Some pilots fit a receiver with a T antenna. Its straight arms, 3 mm thick, must lie across the aircraft behind the body, and we need a seat for it.

Datum: the base plate's top face, midway between the rear posts, y aft. The posts are 5 mm across at x = ±7. Another soft piece sits on the same posts and starts 7 mm above the datum. The plate is 3 mm thick and its tail ends at y = 4.3. Further out, struts of that plate reach back to y = 19, with the bottoms of the rear ducts on top of them at z = 0. These ducts are 81 mm across at the foot and centred at x = ±56.8, y = -4.7, so the seat must also fit between them. The antenna's arms must pass behind the struts and under the ducts. The ground is at z = -9.

The antenna weighs a few grams, but the tail gets knocked in crashes and should give way and spring back. It should go on without tools. 500 a year.

Something that bends in a crash and grips bare posts should be soft, so the fork is TPU.

Two joined collars, 8.2 mm across and 7 mm high, fill the space under the next piece. Their 4.8 mm bores hold on the 5 mm posts but still slide on by hand.

Two prongs run aft and drop behind the plate's tail with 0.3 mm of play. They carry the eyes at y = 25.8, clear of the struts at 19. The eyes are 3.2 mm across and centred at z = -2, so a 3 mm arm passes 0.5 mm under the ducts. The prongs end at z = -5, 4 mm off the ground.

The prongs are cored from below and there is a pocket between the collars, to save material. The mould is a plain two-plate tool. The eyes lie across its pull, so they are drilled afterwards in a jig, which saves slides.

The part in CadQuery (millimetres):

```python
"""Tail fork."""

from math import radians, tan
import cadquery as cq

POST_D = 5
REAR_X, REAR_Y = 7, 49.7
LEAD_IN = 0.3
DRAFT = 2
BORE_DRAFT = 0.5
SLEEVE_D = 8.2
EASY_BORE = POST_D - 0.2
TAIL_Y = 54
COLLAR_H, PRONG_TOP, PRONG_DROP = 7, 4.4, 3
PRONG_X, PRONG_Y, FORK_CROTCH_Y = 23.4, 30.2, 6.5
FORK_PLAY = 0.3  # behind the base plate's tail
PRONG = [(REAR_X + SLEEVE_D / 2, 0, 0), (PRONG_X, 22.5, 2), (PRONG_X, PRONG_Y, 2), (16.6, PRONG_Y, 2),
         (3.4, FORK_CROTCH_Y, 2)]
PRONG_RIDGE = [(8.5, 3.4, 2), (21.8, PRONG_TOP, 3), (PRONG_Y + 1, PRONG_TOP, 4.5)]  # seen from the side, (y, z, radius)
PRONG_KEEL = [(17, -PRONG_DROP, 5), (23, -5, 4), (PRONG_Y + 1, -5, 4.5)]  # round the eye
PRONG_CORE, PRONG_CORE_H = [(7.6, 9.5, 1), (13.6, 9.5, 1), (21, 23, 1), (21, 28, 1), (17.9, 28, 1)], 4  # hollow underneath
COLLAR_CORE, COLLAR_CORE_DEPTH = (6, 5.4, 1), 5  # between the collars, under the next piece on the posts
PRONG_EYE_Y, PRONG_CHAMFER = 25.8, 4
PRONG_EYE_Z, PRONG_EYE_D = -2, 3.2  # the antenna's 3 mm arms pass under the rear ducts
ARCH_W, ARCH_TOP_W = 7.2, 4.4
HOLDER_BACK = 5.3


def outline(corners):
    """A face from corners (x, y, radius)."""
    points = [c[:2] for c in corners]
    face = cq.Sketch().polygon(points + points[:1])
    for x, y, radius in corners:
        if radius:
            face = face.reset().vertices(cq.selectors.NearestToPointSelector((x, y, 0))).fillet(radius)
    return face.reset()


def both_sides(half):
    """The whole of an outline that is given for +x, from centre line to centre line."""
    return half + [(-x, y, radius) for x, y, radius in reversed(half)]


def ease(length, draft):
    return length * tan(radians(draft))


def sleeve_bore(d, length, waist):
    """The room for a post: d across at the height waist, and wider toward both mouths, which have a lead-in."""
    def wall(z, more=0):
        return (d / 2 + ease(abs(z - waist), BORE_DRAFT) + more, z)

    walls = [wall(z) for z in sorted({LEAD_IN, waist, length - LEAD_IN})]
    return (
        cq.Workplane("XZ")
        .polyline([(0, 0), wall(0, LEAD_IN), *walls, wall(length, LEAD_IN), (0, length)])
        .close()
        .revolve(360, (0, 0, 0), (0, 1, 0))
    )


def fork_plan(height):
    """The prongs and collars seen from above, with walls that lean in. A negative height goes down."""
    # the prongs' outer walls run on into the collars
    (x0, y0, _), (x1, y1, _) = PRONG[:2]
    root = (x0 - 0.1 * (x1 - x0), y0 - 0.1 * (y1 - y0), 0)
    plane = cq.Workplane("XY", origin=(0, 0, LEAD_IN))
    prongs = plane.placeSketch(outline(both_sides([root] + PRONG[1:]))).extrude(height, taper=DRAFT)
    collars = (
        cq.Workplane("XY", origin=(0, 0, LEAD_IN))
        .slot2D(2 * REAR_X + SLEEVE_D, SLEEVE_D)
        .extrude(height, taper=DRAFT)
    )
    return prongs.union(collars)


def fork_blank():
    """The tail fork before its eyes are drilled. Lies on the base plate, z = 0, with its origin between the rear posts."""
    tail = TAIL_Y - REAR_Y + FORK_PLAY
    seat = [(-SLEEVE_D, 0, 0), (tail, 0, 0), (tail + ease(PRONG_DROP, DRAFT), -PRONG_DROP, 0)]
    side = (
        cq.Workplane("YZ", origin=(-2 * PRONG_X, 0, 0))
        .placeSketch(outline(seat + PRONG_KEEL + PRONG_RIDGE[::-1] + [(HOLDER_BACK, COLLAR_H, 0), (-SLEEVE_D, COLLAR_H, 0)]))
        .extrude(4 * PRONG_X)
    )
    chamfers = (
        cq.Workplane("XZ", origin=(0, PRONG_Y, 0))
        .polyline([(PRONG_X, PRONG_TOP), (PRONG_X - PRONG_CHAMFER, PRONG_TOP), (PRONG_X, PRONG_TOP - PRONG_CHAMFER)])
        .close()
        .extrude(2 * PRONG_Y)
        .mirror("YZ", union=True)
    )
    arch = (
        cq.Workplane("XZ", origin=(0, PRONG_Y, 0))
        .polyline([(-ARCH_W / 2, -PRONG_DROP), (ARCH_W / 2, -PRONG_DROP), (ARCH_TOP_W / 2, 0), (-ARCH_TOP_W / 2, 0)])
        .close()
        .extrude(2 * PRONG_Y)
    )
    prong_cores = (
        cq.Workplane("XY", origin=(0, 0, PRONG_CORE_H - PRONG_DROP))
        .placeSketch(outline(PRONG_CORE))
        .extrude(-COLLAR_H, taper=-DRAFT)
        .mirror("YZ", union=True)
    )
    width, depth, radius = COLLAR_CORE
    collar_core = (
        cq.Workplane("XY", origin=(0, 0, COLLAR_H))
        .placeSketch(cq.Sketch().rect(width, depth).vertices().fillet(radius).reset())
        .extrude(-COLLAR_CORE_DEPTH, taper=DRAFT)
    )
    bore = sleeve_bore(EASY_BORE, COLLAR_H, LEAD_IN)
    return (
        fork_plan(COLLAR_H)
        .union(fork_plan(-COLLAR_H))
        .intersect(side)
        .cut(chamfers)
        .cut(arch)
        .cut(prong_cores)
        .cut(collar_core)
        .cut(bore.translate((-REAR_X, 0, 0)))
        .cut(bore.translate((REAR_X, 0, 0)))
    )


eyes = (
    cq.Workplane("YZ", origin=(-2 * PRONG_X, PRONG_EYE_Y, PRONG_EYE_Z))
    .circle(PRONG_EYE_D / 2)
    .extrude(4 * PRONG_X)
)

result = fork_blank().cut(eyes)
```
